- Role: the head of a display figure, a dark box with eyes, mouth and wire hair.
- Datum: the front lower corner at the figure's right; x to its left, y back, z up.
- Roof below: 2.4 mm under the datum, sloping 8° down toward +x. Two M4 bolts come up square to it, 50 mm apart, at x 43 and 93, y 42. One rivet head, 5.2 mm across and 1.8 mm high, lies under the head at x 6, y 8.
- Eyes: a bought car's interior mirror with a 6 mm thick three-cornered foot, M4 threads at (9.5, 96), (26.5, 96) and (18, 76). It is bolted from inside through a 1.5 mm steel plate. Its ball stands 40 mm out and takes 50 N down.
- Mouth: a 10 x 48 mm round peg, centred at (64, 30).
- Beside the mouth: a brass-coloured 3.5 x 9.5 mm tapping screw at (35.5, 30).
- Back: a screwed lid, 120 x 114 mm.
- Hair: wires and cables of 2 to 7.5 mm through the top, and one 2 mm wire through the left side at y 12, z 90.
- Quantity: one a year.

So many seats and bosses in one shell suit printing in PA12 powder, with no tool to pay for. The box is 120 x 84 x 114 mm with 2.5 mm walls, open at the back for the bolts and wires.

Its underside is a hollow wedge, 2.4 mm deep at one side and 19 mm at the other, which takes up the 8°. Hexagon pockets 7.3 mm across hold the M4 nuts from turning, and a 7 mm pocket clears the rivet head.

With 50 N on the ball, the two upper eye bolts share 50 × 40 / 20 = 100 N. The brow there is 7.5 mm thick. Seats 1.5 mm deep on both sides locate foot and plate, leaving 4.5 mm of nylon clamped between them.

A groove 1.2 mm deep places the mouth for gluing. Four 8 mm bosses take the lid's screws. The hair has eight holes in the top, 3 to 8.5 mm across.

The part in CadQuery (millimetres):

```python
"""Head box. Open at the back; its underside is cut to the sloping roof. Its thick brow seats the mirror's foot."""

from math import cos, radians, sin
import cadquery as cq

CLEAR = {2.9: 3.2, 3.5: 3.9, 4: 4.5, 5: 5.5}
PILOT = {2.9: 2.3, 3.5: 2.4, 4: 2.8, 4.2: 2.9}
PLASTIC_PILOT = 2.8  # for a 3.5 mm screw
NUT_AF, NUT_H, NUT_PLAY = 7, 3.2, 0.15  # ISO 10511 M4, in hexagon pockets
ROOF_RIVET_IN, RIGHT_ROOF_RIVETS = 12, (-57, 32, 60)  # the first lies under the head
HEAD_W, HEAD_D, HEAD_H, HEAD_WALL, HEAD_R = 120, 84, 114, 2.5, 3
HEAD_ON_ROOF, HEAD_ROLL = (6, -65, 2.4), 8
WELL_AT, WELL_SIZE, HEAD_FLOOR = (69, 42), (88, 76), 3  # the hollow of its wedge-shaped foot
NECK_BOLTS = [(44, 42), (94, 42)]
NUT_BOSS_D, RIVET_POCKET_D, RIVET_POCKET_DEPTH = 13, 7, 2.3
LID_BOSS_D, LID_BOSS_L, LID_BOSS_IN, LID_PILOT_DEPTH = 8, 12, 5.5, 9
LID_SCREWS = [(x, z) for x in (LID_BOSS_IN, HEAD_W - LID_BOSS_IN) for z in (24, 86)]
MOUTH_AT = (64, 30)
MOUTH_D = 10
MOUTH_L = 48
MOUTH_SUNK = 1.2
FACE_SCREW_AT, FACE_BOSS_D, FACE_BOSS_L = (35.5, MOUTH_AT[1]), 8, 10
TUFT_AT, TUFT_HOLE_D, HAIR_HOLE_D = (9, 40), 8, 3
HAIR_HOLES = [(24, 28), (17, 20), (6, 22), (41, 24), (69, 29)]
CABLE_AT, CABLE_HOLE_D = (22, 56), 5.5
FLEX_AT, FLEX_HOLE_D = (31, 13), 8.5
RED_WIRE_AT = (12, 90)  # in the left side
STEM_X = 18
BALL_Z = 90
MOUNT_HOLES = [(-8.5, 6), (0, -14), (8.5, 6)]
MOUNT_EDGE = 4.5
BROW_W, BROW_H, BROW_T, SEAT_DEPTH, SEAT_PLAY, BACKING_T = 36, 48, 7.5, 1.5, 0.25, 1.5


def mount_outline(plane, play=0):
    """The three-cornered outline of the mirror's foot."""
    return plane.polyline(MOUNT_HOLES).close().offset2D(MOUNT_EDGE + play, "arc")


brow = cq.Workplane("XZ", origin=(STEM_X, 0, BALL_Z))
backing = cq.Workplane("XZ", origin=(STEM_X, BROW_T, BALL_Z))
roll = radians(HEAD_ROLL)
roof = cq.Plane(
    origin=(-HEAD_ON_ROOF[2] * sin(roll), 0, -HEAD_ON_ROOF[2] * cos(roll)),
    xDir=(cos(roll), 0, -sin(roll)),
    normal=(sin(roll), 0, cos(roll)),
)
below = HEAD_H / 4

box = (
    cq.Workplane("XY", origin=(0, 0, -below))
    .box(HEAD_W, HEAD_D, HEAD_H + below, centered=False)
    .edges("not >Y")
    .fillet(HEAD_R)
)
box = box.cut(cq.Workplane(roof).rect(4 * HEAD_W, 4 * HEAD_D).extrude(-HEAD_H))
box = box.cut(
    cq.Workplane("XY", origin=(HEAD_WALL, HEAD_WALL, HEAD_WALL))
    .box(HEAD_W - 2 * HEAD_WALL, HEAD_D, HEAD_H - 2 * HEAD_WALL, centered=False)
)
well = cq.Sketch().rect(*WELL_SIZE).vertices().fillet(HEAD_R).reset()
box = box.cut(
    cq.Workplane(roof)
    .workplane(offset=HEAD_FLOOR)
    .center(*WELL_AT)
    .placeSketch(well)
    .extrude(below)
)

box = box.union(
    cq.Workplane("XY", origin=(HEAD_WALL, HEAD_WALL, HEAD_H - BROW_H))
    .box(BROW_W - HEAD_WALL, BROW_T - HEAD_WALL, BROW_H - HEAD_WALL, centered=False)
)
box = box.cut(mount_outline(brow, SEAT_PLAY).extrude(-SEAT_DEPTH))
box = box.cut(mount_outline(backing, SEAT_PLAY).extrude(BACKING_T))

box = box.union(
    cq.Workplane("XZ", origin=(0, FACE_BOSS_L, 0))
    .moveTo(*FACE_SCREW_AT)
    .circle(FACE_BOSS_D / 2)
    .extrude(FACE_BOSS_L - HEAD_WALL)
)
box = box.union(
    cq.Workplane(roof)
    .workplane(offset=HEAD_FLOOR)
    .pushPoints(NECK_BOLTS)
    .circle(NUT_BOSS_D / 2)
    .pushPoints(NECK_BOLTS)
    .polygon(6, (NUT_AF + 2 * NUT_PLAY) / cos(radians(30)))
    .extrude(NUT_H)
)
lid_face = cq.Workplane("XZ", origin=(0, HEAD_D, 0))
box = box.union(lid_face.pushPoints(LID_SCREWS).circle(LID_BOSS_D / 2).extrude(LID_BOSS_L))

box = box.cut(
    cq.Workplane("XZ", origin=(0, HEAD_D, 0))
    .pushPoints(LID_SCREWS)
    .circle(PILOT[2.9] / 2)
    .extrude(LID_PILOT_DEPTH)
)
box = box.cut(cq.Workplane(roof).pushPoints(NECK_BOLTS).circle(CLEAR[4] / 2).extrude(BROW_T))
box = box.cut(
    cq.Workplane("XZ", origin=(STEM_X, 0, BALL_Z))
    .pushPoints(MOUNT_HOLES)
    .circle(CLEAR[4] / 2)
    .extrude(-BROW_T)
)
box = box.cut(
    cq.Workplane(roof)
    .moveTo(ROOF_RIVET_IN - HEAD_ON_ROOF[0], RIGHT_ROOF_RIVETS[0] - HEAD_ON_ROOF[1])
    .circle(RIVET_POCKET_D / 2)
    .extrude(RIVET_POCKET_DEPTH)
)
box = box.cut(
    cq.Workplane("XZ").moveTo(*FACE_SCREW_AT).circle(PLASTIC_PILOT / 2).extrude(-FACE_BOSS_L)
)
box = box.cut(
    cq.Workplane("YZ", origin=(MOUTH_AT[0], MOUTH_SUNK - MOUTH_D / 2, MOUTH_AT[1]))
    .circle(MOUTH_D / 2 + 0.02)
    .extrude(MOUTH_L / 2 - 1, both=True)
)
for d, spots in ((TUFT_HOLE_D, [TUFT_AT]), (HAIR_HOLE_D, HAIR_HOLES), (CABLE_HOLE_D, [CABLE_AT]), (FLEX_HOLE_D, [FLEX_AT])):
    box = box.cut(
        cq.Workplane("XY", origin=(0, 0, HEAD_H)).pushPoints(spots).circle(d / 2).extrude(-HEAD_WALL)
    )
box = box.cut(
    cq.Workplane("YZ", origin=(HEAD_W, 0, 0))
    .moveTo(*RED_WIRE_AT)
    .circle(HAIR_HOLE_D / 2)
    .extrude(-HEAD_WALL)
)

result = box
```
